A wafer chuck turns on a hollow motor, and its suction has to come up through the middle from a fixed aluminium table. Design the fixed pipe that carries it; 60 are needed a year.

Take the table's top as zero. The table has a bore of 12, 9 deep, with a 5 mm air passage below it. The motor's hole is 35 wide and 100 high. From 96 upward the chuck's hub offers a bore of 12, at least 25 deep, with a 1 mm chamfer at its mouth. The hub turns 190° each way at up to 360°/s, and must lift off when the chuck is changed. An O-ring 9 × 1.5 seals between pipe and hub. The vacuum is -80 kPa, in a clean room at 20 to 25 °C.

The pipe stands still and the hub turns round it, so one end must be tight in the table and the other must seal while sliding.

It is turned from 304 bar of 14 and drilled 5 from both ends. The bore matches the table's passage, and the long middle stays at stock diameter, so only the ends are turned.

The foot is 12.04 in a bore of 12: a press fit, 8.5 long. The 14 mm body forms a shoulder that sits on the table and sets height and squareness. With a foot of 9, as long as the bore is deep, there would be no gap below it, and a foot slightly long or a bore slightly shallow would hold the shoulder off the table. The foot of 8.5 leaves 0.5 below it. The body stops at 94, 2 below the hub.

Above it the stem is 11.8, which leaves 0.1 all round. That is all the tilt a 110 mm stem may have before it rubs. The O-ring groove is 9.5 in diameter and 2 wide, centred at 105. It leaves the 1.5 cord (12 - 9.5) / 2 = 1.25, a nominal squeeze of 17%. Chamfers of 0.5 lead the foot into the table and the top into the hub.

The model, in CadQuery:

```python
"""Vacuum stem."""

import cadquery as cq

THETA_H = 100
STEM_D, STEM_BORE, STEM_FOOT, STEM_HEAD = 12, 5, 8.5, 10  # the vacuum's way through the theta motor; the foot ends 0.5 above its bore's floor
PILOT_L = 4
LEAD = 0.5  # the chamfers at its two ends

seal, d = THETA_H + STEM_HEAD / 2, STEM_D - 0.2
foot_r, body_r, groove_r = (STEM_D + 0.04) / 2, (STEM_D + 2) / 2, (STEM_D - 2.5) / 2
shoulder, top = THETA_H - PILOT_L - 2, THETA_H + STEM_HEAD

# (radius, length)
profile = [
    (STEM_BORE / 2, -STEM_FOOT),
    (foot_r - LEAD, -STEM_FOOT),
    (foot_r, -STEM_FOOT + LEAD),
    (foot_r, 0),
    (body_r, 0),
    (body_r, shoulder),
    (d / 2, shoulder),
    (d / 2, seal - 1),
    (groove_r, seal - 1),
    (groove_r, seal + 1),
    (d / 2, seal + 1),
    (d / 2, top - LEAD),
    (d / 2 - LEAD, top),
    (STEM_BORE / 2, top),
]

vacuum_stem = cq.Workplane("XZ").polyline(profile).close().revolve(360, (0, 0, 0), (0, 1, 0))

result = vacuum_stem
```
